This plate holds a breaker's plastic case at its left side, guides it in the earthed rails of a base and takes 110 N when the breaker is lifted; 10,000 a year. Positions are height from the case's middle, then depth from its rear face: M6 screws for two lifting bars at (170, 48) and (-161, 48) and for the case at (-2, 7), and rail pins with 6 mm tails at (10, 19) and (10, 69). Posts with 7 mm tails point rearward at heights 82 and -77, 19 mm in from the plate; beside them lugs on the case's rear leave a 2.7 mm gap that ends 29.3 mm in, and at the front the case has a 3 mm groove from 104.5 to 107.5 mm.

The plate has to earth, guide and clamp, and its neighbours lie in three planes. One sheet of 2.5 mm steel does it all: pierced, blanked, bent on the brake and zinc plated.

A lip along the front turns in by 9 mm and lies in the case's groove. Two tabs at the rear turn in by 29 mm, and their tips slip under the lugs. The case is then gripped front and back, and a single M6 screw keeps the plate from sliding off.

The same tabs carry the posts, in 7.1 mm holes, so no separate bracket is needed. Posts and rail pins are riveted over. Notches beside the tabs keep the bends from tearing.

The plate is 346 mm high to reach both bars. Lifting bears on the M6 hole with 110 / (6 × 2.5) = 7 MPa, so stiffness and riveting set the thickness, not strength.

CAD program (OpenSCAD, mm):

```openscad
// Left side plate. Its lip and two tabs turn in toward -Z and grip the case.
// The last line mirrors it, so height runs toward -X; depth runs toward +Y.

$fn = 96;

eps = 0.01;
MIDDLE = 169;
SHEET = 2.5;
BEND_R = 2;
PLATE_X = 96;
LIP_Y = 104.3;
LIP_Z = 102.7;
LIP_L = 7;
TAB_L = 27;
TABS = [[74, 98], [-92, -62]];
POSTS = [82, -77];
POST_X = 77;
BARS = [[170, 48], [-161, 48]];
PLATE_SCREW = [-2, 7];
GUIDE_PINS = [[10, 19], [10, 69]];
RACKING_PIN = 6;  // diameter
POST = 7;         // diameter

function xy(c) = [c[0], c[1]];
function unit(v) = v / norm(v);

// The arc of radius r that rounds corner p, between its neighbours a and b.
function arc(a, p, b, r, steps = 24) =
    let (u = unit(a - p),
         v = unit(b - p),
         m = unit(u + v),
         half = acos(u * v) / 2,
         centre = p + m * r / sin(half),
         middle = atan2(-m[1], -m[0]),
         sweep = sign(cross(-m, u)) * (90 - half))
    [for (i = [0:steps])
        let (t = middle + sweep * (1 - 2 * i / steps))
        centre + r * [cos(t), sin(t)]];

// A face from corners [x, y], or [x, y, radius], in either order.
module outline(corners) {
    n = len(corners);
    polygon([for (i = [0:n - 1])
        let (c = corners[i])
        each len(c) > 2
            ? arc(xy(corners[(i + n - 1) % n]), xy(c), xy(corners[(i + 1) % n]), c[2])
            : [c]]);
}

module rectangle(x0, x1, y0, y1, radius) {
    offset(r = radius) offset(delta = -radius)
        translate([x0, y0]) square([x1 - x0, y1 - y0]);
}

module plate_outline() {
    top0 = TABS[0][0];
    top1 = TABS[0][1];
    low0 = TABS[1][0];
    low1 = TABS[1][1];
    outline([
        [-LIP_Y, LIP_Z], [-LIP_Y, 99.5, 1.3], [-128, 99.5, 60], [-155, 89, 30],
        [-MIDDLE, 71, 6], [-MIDDLE, 10, 24], [low0, 10, 1.5], [low0, BEND_R], [low1, BEND_R],
        [low1, 6, 1.3], [low1 + 3, 6, 1.3], [low1 + 3, -2, 3], [-51, -19, 5],
        [18.5, -19, 5], [19, 5, 2], [29, 5, 2], [33, -19, 6],
        [top0 - 3, -19, 4], [top0 - 3, 6, 1.3], [top0, 6, 1.3], [top0, BEND_R], [top1, BEND_R],
        [top1, 12, 1.5], [177, 12, 20], [177, 75, 8], [110, 99.5, 10],
        [LIP_Y, 99.5, 1.3], [LIP_Y, LIP_Z]
    ]);
}

module plate_face() {
    holes = [
        [6.6, concat(BARS, [PLATE_SCREW])],
        [RACKING_PIN + 0.1, GUIDE_PINS],
        [4.5, [[51, 3], [-33, 1], [-148, 23]]],
        [6, [[160, 69]]]
    ];
    difference() {
        plate_outline();
        rectangle(-16, -8, 13, 22, 1.5);
        translate([-115, 17]) hull()
            for (x = [-3, 3]) translate([x, 0]) circle(d = 6);
        for (hole = holes, point = hole[1])
            translate(point) circle(d = hole[0]);
    }
}

// A quarter bend about the X axis, from the plate toward +Y, and the straight leg below it.
module flange(length, leg, radius = BEND_R, thickness = SHEET) {
    outer = radius + thickness;
    step = 3.75;
    rotate([90, 0, 90]) linear_extrude(length) polygon(concat(
        [[-eps, radius], [-eps, outer]],
        [for (a = [90:-step:0]) outer * [cos(a), sin(a)]],
        [[outer, -leg], [radius, -leg]],
        [for (a = [0:step:90]) radius * [cos(a), sin(a)]]
    ));
}

module side() {
    linear_extrude(SHEET) plate_face();
    translate([-LIP_Y, LIP_Z, -BEND_R]) flange(2 * LIP_Y, LIP_L);
    for (i = [0:1]) difference() {
        translate([TABS[i][0], BEND_R, -BEND_R]) mirror([0, 1, 0])
            flange(TABS[i][1] - TABS[i][0], TAB_L);
        translate([POSTS[i], 0, POST_X - PLATE_X]) rotate([90, 0, 0])
            cylinder(d = POST + 0.1, h = 4 * SHEET, center = true);
    }
}

mirror([1, 0, 0]) side();
```
